Job: pass two separate air lines from fixed hoses into a neck turning at 3,500 rpm. The part stands still on two 45 x 58 x 7 bearings; call the rear face of the rear one zero. They lie at 0 to 7 and 23 to 30, and can add 0.0065 mm of run-out.

Between them the hardened neck is 44.995 mm, with air holes at 12 (closing) and 18 (opening). Behind is a turning flange at −2, with a 63 mm step that rises to −0.5. In front a turning cap has a skirt of 64 mm bore and 67 mm outside, ending at 28.5; the cap's inner face is at 30.5.

Each line arrives by an M5 push-in fitting with 4 mm of thread and a 10 mm hexagon, both from the same side. Air is oiled, 0.7 MPa at most. Loss may reach 120 l/min at 0.6 MPa, and the hoses, which also keep the part from turning, bear 60 °C. Coolant and chips fly outside. Quantity: 800 a year.

At 8.2 m/s on the neck a rubbing seal would run hot, so the seal is a narrow gap. The bore is 45.017 mm, 0.011 mm clear a side. At 0.012 mm it would leak about 90 l/min centred at 0.6 MPa, and about 130 at the worst run-out, which is 10 over the limit. The leak goes with the cube of the gap, so 0.011 mm leaks 90 x (11/12)³ = 69 l/min centred. Run-out multiplies that by 1 + 1.5 x (0.0065/0.011)² = 1.52, which makes about 105 at the worst, and still needs testing. Run-out leaves 0.0045 mm of gap, so I choose grey iron, which bears a touch of hard steel without seizing.

It is turned from hollow bar. Lands and bearing seats are ground in one holding, since any offset comes off the gap.

Two grooves, 49 mm across and 2 mm wide, face the neck's holes. Each gets an M5 port with a spot face, 30° apart. The leak gathers beside each bearing. Three 5 mm vents join both places and pass outside the bearings, so air blows out at both ends whichever line is live. A 64 mm skirt round the flange's step and a 63 mm lip inside the cap form labyrinths with 0.5 mm gaps.

CAD program (CadQuery, mm):

```python
"""Air ring. The stationary half of the rotary union. It is grey iron, whose graphite lets the lands bear a touch of the hard neck without seizing.
The brief's zero, the rear face of the rear bearing, is at z = 38 here, and the front is up."""

import math
import cadquery as cq

EDGE = 0.5  # chamfer of outer edges and pilots
BREAK = 0.3  # chamfer of holes and small edges
RELIEF, RELIEF_WIDTH = 0.3, 1.1  # grinding relief at a shoulder
DRILL_ANGLE = 118
PITCH = {3: 0.5, 4: 0.7, 5: 0.8}  # ISO metric coarse
BEARING_BORE, BEARING_D, BEARING_WIDTH = 45, 58, 7
REAR_BEARING, FRONT_BEARING = 38, 61  # their lower faces
BEARING_TOP = FRONT_BEARING + BEARING_WIDTH
BEARING_PRESS = 0.005  # k5 on the neck and K5 in the ring, each ground to its measured bearing
RING_SEAT_D = BEARING_D - BEARING_PRESS
JOURNAL_D = BEARING_BORE - BEARING_PRESS  # between the seats, so that the rear bearing passes it freely
RING_D, RING_BOTTOM, RING_TOP, RING_EDGE = 69, 36.5, 66, 0.8
AIR_GAP = 0.011  # a side; ring and neck are paired to it. It is the rotary seal, and leaks about 69 l/min centred, 105 at the worst run-out
RING_BORE = JOURNAL_D + 2 * AIR_GAP
LIP_D, MAZE_GAP = 63, 0.5  # labyrinths: the ring's lip runs in the cap's skirt, and a step of the flange in the ring's skirt
SKIRT_BORE = LIP_D + 2 * MAZE_GAP
ABUTMENT_D, ABUTMENT_STEP = 55, 0.5  # the shoulders touch the outer rings only, and the leak gathers in the steps
VENT_D, VENT_CIRCLE, VENT_TURN, VENTS = 5, 56, 45, 3  # join both steps and pass outside the bearings: either port purges both labyrinths
LAND_BOTTOM, LAND_TOP = REAR_BEARING + BEARING_WIDTH + ABUTMENT_STEP, FRONT_BEARING - ABUTMENT_STEP
FEED_GROOVE_D, FEED_GROOVE_WIDTH = 49, 2
OPEN_Z, CLOSE_Z = 56, 50  # the neck's opening and closing holes
PORTS = [(0, CLOSE_Z), (-30, OPEN_Z)]  # angle, height
PORT_THREAD, PORT_THREAD_DEPTH, PORT_FACE_D, PORT_FACE_R = 5, 5.5, 12.5, 33.8  # M5 ports
PORT_WAY_DEPTH = PORT_FACE_R - FEED_GROOVE_D / 2 + EDGE  # ends in the groove, short of the lands
AIR_D = 2.5


def turned(*points):
    """A round piece, from the corners of its half section as (diameter, height)."""
    return cq.Workplane("XZ").polyline([(d / 2, z) for d, z in points]).close().revolve(360, (0, 0, 0), (0, 1, 0))


def disc(d, z0, width):
    """A plain disc, which cuts a groove in the bore."""
    return cq.Workplane("XY", origin=(0, 0, z0)).circle(d / 2).extrude(width)


def point_length(d):
    """How far a drill's point reaches beyond its full diameter."""
    return d / 2 / math.tan(math.radians(DRILL_ANGLE / 2))


def tap_drill(thread):
    return thread - PITCH[thread]


rear_shoulder = REAR_BEARING + BEARING_WIDTH
ring = turned(
    (0, RING_BOTTOM), (RING_D - 2 * EDGE, RING_BOTTOM), (RING_D, RING_BOTTOM + EDGE), (RING_D, RING_TOP - RING_EDGE),
    (RING_D - 2 * RING_EDGE, RING_TOP), (LIP_D, RING_TOP), (LIP_D, BEARING_TOP - BREAK), (LIP_D - 2 * BREAK, BEARING_TOP), (0, BEARING_TOP))
# Skirt, rear seat, lands and front seat
ring = ring.cut(turned(
    (0, RING_BOTTOM), (SKIRT_BORE, RING_BOTTOM), (SKIRT_BORE, REAR_BEARING), (RING_SEAT_D + 2 * EDGE, REAR_BEARING), (RING_SEAT_D, REAR_BEARING + EDGE),
    (RING_SEAT_D, rear_shoulder), (ABUTMENT_D, rear_shoulder), (ABUTMENT_D, LAND_BOTTOM), (RING_BORE + 2 * BREAK, LAND_BOTTOM),
    (RING_BORE, LAND_BOTTOM + BREAK), (RING_BORE, LAND_TOP - BREAK), (RING_BORE + 2 * BREAK, LAND_TOP), (ABUTMENT_D, LAND_TOP),
    (ABUTMENT_D, FRONT_BEARING), (RING_SEAT_D, FRONT_BEARING), (RING_SEAT_D, BEARING_TOP - EDGE), (RING_SEAT_D + 2 * EDGE, BEARING_TOP),
    (0, BEARING_TOP)))
for z in (rear_shoulder - RELIEF_WIDTH, FRONT_BEARING):
    ring = ring.cut(disc(BEARING_D + 2 * RELIEF, z, RELIEF_WIDTH))
# Vents, which keep the leak's pressure off the bearings' seals
vents = (
    cq.Workplane("XY", origin=(0, 0, RING_BOTTOM))
    .polarArray(VENT_CIRCLE / 2, VENT_TURN, 360, VENTS)
    .circle(VENT_D / 2)
    .extrude(BEARING_TOP - RING_BOTTOM)
)
ring = ring.cut(vents)
# Feed grooves and ports
port_face_top = RING_D / 2 - PORT_FACE_R + EDGE
tap_depth = PORT_THREAD_DEPTH + 2 * PITCH[PORT_THREAD]
port = turned(
    (0, port_face_top), (PORT_FACE_D, port_face_top), (PORT_FACE_D, 0), (PORT_THREAD, 0), (PORT_THREAD, -PORT_THREAD_DEPTH),
    (tap_drill(PORT_THREAD), -PORT_THREAD_DEPTH), (tap_drill(PORT_THREAD), -tap_depth), (AIR_D, -tap_depth),
    (AIR_D, -PORT_WAY_DEPTH), (0, -PORT_WAY_DEPTH - point_length(AIR_D))).rotate((0, 0, 0), (0, 1, 0), 90)
for turn, z in PORTS:
    ring = ring.cut(disc(FEED_GROOVE_D, z - FEED_GROOVE_WIDTH / 2, FEED_GROOVE_WIDTH))
    ring = ring.cut(port.translate((PORT_FACE_R, 0, z)).rotate((0, 0, 0), (0, 0, 1), turn))

result = ring
```
